- Links a servo's arm to a rudder's horn, inside and beside an aircraft's fin.
- With both neutral, their pins are 59.1 mm apart, in a straight line.
- A bought steel clevis sits on each pin. Its M2 thread runs from 7 to 16 mm from the pin, and an M2 lock nut, 1.6 mm thick, goes against its end.
- The length must be adjustable at assembly, to set the rudder straight.
- Load: push and pull. The servo stalls at 0.9 N m on a 15 mm arm, so 60 N with the rudder straight. At full rudder, 25°, the arm has swung 32° and the rod's lever is down to 12.1 mm, so 74 N at worst.
- Exposed to rain; no coating that could flake into the threads.
- One per aircraft, 60 a year.

The rod is straight 2 mm wire, threaded M2 at both ends to suit the clevises. It is 39 mm long, so each end stops 10 mm from its pin. That puts 6 mm of thread in each clevis and leaves 3 mm to screw it further in.

The threads are 10 mm long. Clevis and nut take 7.6 mm, and 2.4 mm remains for adjustment.

Buckling decides whether 2 mm is enough. If the whole 59 mm had only the thread's 1.5 mm core, it would buckle at π² × 193,000 × 0.255 / 59² = 139 N, 1.9 times the servo's 74 N at full rudder.

Stainless steel 304 stands the rain bare, so nothing has to be plated or painted.

CAD program (OpenSCAD, mm):

```openscad
// Rudder rod.

$fn = 96;

ARM = 15;
ROD_D = 2;
ROD_START = 10;
RUDDER_SERVO = [1300, 0, 52];
RUDDER_HORN = [1359, 19];

RUDDER_LINK = [
    RUDDER_SERVO + [0, ARM, 0],
    [RUDDER_HORN[0], RUDDER_HORN[1], RUDDER_SERVO[2]]
];
RUDDER_ROD = round(norm(RUDDER_LINK[1] - RUDDER_LINK[0]) - 2 * ROD_START);

cylinder(d = ROD_D, h = RUDDER_ROD);
```
